Six of these a year hold a circular camera track level above the deck of a walking robot, with 104 mm clear between the two. An M4 x 16 screw comes up through the 5 mm deck, and an M4 x 25 countersunk screw comes down through the 16 mm high track, whose underside has a seat 12.1 mm wide and 1 mm deep, open toward the middle, that must keep the post from turning. Track and camera head together weigh about 1 kg, the air is dry, and the robot has no mass to spare.

The load is only about 10 N over six posts, so weight and easy making decide. I saw 12 mm square acetal bar to 105 mm: 104 mm clear plus 1 mm in the track's seat. One post weighs about 21 g; in aluminium it would be nearly twice that.

Acetal bar is sold a few tenths of a millimetre over its nominal size and would not enter the 12.1 mm seat as it comes, so all four sides are milled to 12 mm, with nothing over. The flats then fit the seat with 0.1 mm of play, and the post can't turn while its upper screw is tightened.

Both ends are tapped M4, 13 mm deep. The lower screw enters 11 mm and the upper one 10 mm, a long hold that suits threads in plastic. There are 4 mm of material between thread and flat.

CAD program (OpenSCAD, mm):

```openscad
// Post.

$fn = 96;

PITCH = 0.7;  // ISO 261 coarse thread, M4
POST_W = 12;
POST_H = 104;
POST_SEAT = 1;

module bore(d, z0, z1) {
    translate([0, 0, z0])
        cylinder(d = d, h = z1 - z0);
}

// Threads at their major diameter; the tap drill of a blind one runs on by two pitches.
module tapped(m, depth) {
    bore(m, -depth, 1);
    bore(m - PITCH, -(depth + 2 * PITCH), 1);
}

module post() {
    difference() {
        translate([-POST_W / 2, -POST_W / 2, 0])
            cube([POST_W, POST_W, POST_H + POST_SEAT]);
        translate([0, 0, POST_H + POST_SEAT])
            tapped(4, 13);
        rotate([180, 0, 0])
            tapped(4, 13);
    }
}

post();
```
